An encoder 58 mm across rides on the tail of a servo motor's shaft, and this piece must keep its body from turning while it follows the shaft's small runout and tilt at up to 4,500 rpm without loading the encoder's bearings. The housing offers two M3 bosses at x = ±39 mm from the shaft axis, the encoder two M3 threads at y = ±22 mm on pads standing 1 mm proud, with both sets of faces one spring thickness apart. The encoder's 23 mm hub turns in the middle, and the housing's wall is at 45 mm radius. One goes in each of 2,500 motors a year.

It has to be stiff round the axis and soft every other way. A plain strip between the screws would be stiff along its own length, so I make a flat gimbal: a middle plate hangs on two links along y from the housing's feet and carries the encoder on two links along x.

Each link is 17 mm long, 1.2 wide and 0.3 thick. Bent sideways in its plane it gives 12EI/L³ = 20 N/mm, so a pair gives 40, and 0.05 mm of runout costs only 2 N. Pulled lengthwise, as twisting does, one link has 4,100 N/mm, two hundred times as much. Tilt bends the thin sheet out of plane.

Hard 301 strip takes endless small bending without rust. It is cut flat by laser, with no bends to hold true. Link roots are rounded 0.9 mm or more against cracks, and a 26 mm hole clears the hub.

The model, in CadQuery:

```python
"""Torque spring."""

import math
import cadquery as cq


def polar(r, angle):
    return r * math.cos(math.radians(angle)), r * math.sin(math.radians(angle))


def circle_of(r, count, start=0):
    return [polar(r, start + 360 * k / count) for k in range(count)]


LEAF_SCREWS = circle_of(39, 2)
LEAF_T = 0.3
ENCODER_SCREWS = circle_of(22, 2, 90)
LEAF_HALF, LEAF_BORE, LEAF_PAD_R, LEAF_FOOT, LINK_W, LINK_L, LINK_GAP = (26.4, 31), 26, 3.5, (43, 7), 1.2, 17, 2  # foot: to x, half width


def outline(points, height):
    body = cq.Workplane("XY").polyline([p[:2] for p in points]).close().extrude(height)
    for x, y, radius in (p for p in points if len(p) > 2):
        body = body.edges("|Z").edges(cq.selectors.NearestToPointSelector((x, y, height / 2))).fillet(radius)
    return body


def half_turn(body):
    return body.rotate((0, 0, 0), (0, 0, 1), 180)


def torque_spring():
    (x, y), (reach, foot), pad_y = LEAF_HALF, LEAF_FOOT, ENCODER_SCREWS[0][1]
    link, root = x + LINK_GAP, foot + LINK_L
    half = outline([(0, -y), (x, -y, 6), (x, root, 0.9), (link, root, 0.9), (link, -foot, 2), (reach, -foot, 5), (reach, foot, 5), (link + LINK_W, foot, 1.5), (link + LINK_W, y, 6), (0, y)], LEAF_T)

    pad = cq.Workplane("XY", origin=(0, pad_y, 0))
    slot = (
        pad.circle(LEAF_PAD_R + LINK_GAP).extrude(LEAF_T)
        .union(pad.box(LEAF_PAD_R + LINK_L, LINK_W + 2 * LINK_GAP, LEAF_T, centered=(False, True, False)))
        .cut(pad.circle(LEAF_PAD_R).extrude(LEAF_T))
        .cut(pad.box(x, LINK_W, LEAF_T, centered=(False, True, False)))
    )
    slot = slot.edges("|Z").filter(lambda e: e.Center().x > 0).fillet(0.9)

    bore = cq.Workplane("XY").circle(LEAF_BORE / 2).extrude(LEAF_T)
    screws = cq.Workplane("XY").pushPoints(LEAF_SCREWS + ENCODER_SCREWS).circle(1.7).extrude(LEAF_T)
    return half.union(half_turn(half)).cut(slot).cut(half_turn(slot)).cut(bore).cut(screws)


result = torque_spring()
```
